Two ball bearings, 5 x 13 x 4 mm, carry the free wheel of a small tracked robot on an M5 bolt. They sit on either side of the wheel's plastic web, which is 4.0 mm thick as moulded and has a hexagonal hole 9 mm across flats. The bolt is clamped through the inner rings, which are 7.6 mm across outside, with about 1,500 N.

Your part stands between the two inner rings, inside the hole, and carries that clamping force. The balls must never be loaded by the bolt, even if the web comes out slightly thick. The wheel turns and your part does not, so they mustn't touch. It is threaded onto the bolt by hand. Four thousand a year, dry rooms.

If the inner rings could close up further than the web allows the outer ones, the bolt would load the balls. So length is the size that matters. I make it 4.3 mm, 0.3 more than the web, which covers a slightly thick moulding and leaves a trace of end play.

The outside is 7.4 mm: inside the 7.6 mm ring, so it touches nothing that turns, and 0.8 mm clear of the hexagon's flats. The bore is 5.2 mm for an easy fit on the bolt, with 0.3 mm lead-ins at both ends. The outer edges have 0.2 mm chamfers.

That leaves 12 mm² of end face, and 1,500 N makes 124 MPa. Aluminium 6061-T6 yields at about 275, so it will do, and it turns quickly from bar. The last cut faces it to length.

The part in CadQuery (millimetres):

```python
"""Bearing sleeve."""

import cadquery as cq

WEB_T = 2
SPACER_NOSE_D = 7.4
SPACER_BORE = 5.2
SPACER_CHAMFER = 0.2
SLEEVE_L = 2 * WEB_T + 0.3  # between the inner rings; longer than the moulded webs, so the bolt never loads the balls
MOUTH = 0.3


def bolt_bore(length):
    """The idler bolt's way through a spacer, with a lead-in at each end."""
    r = SPACER_BORE / 2
    return (
        cq.Workplane("XZ")
        .polyline([(0, 0), (r + MOUTH, 0), (r, MOUTH), (r, length - MOUTH), (r + MOUTH, length), (0, length)])
        .close()
        .revolve(360, (0, 0, 0), (0, 1, 0))
    )


sleeve = (
    cq.Workplane("XY")
    .circle(SPACER_NOSE_D / 2)
    .extrude(SLEEVE_L)
    .edges("%CIRCLE")
    .chamfer(SPACER_CHAMFER)
    .cut(bolt_bore(SLEEVE_L))
)

result = sleeve
```
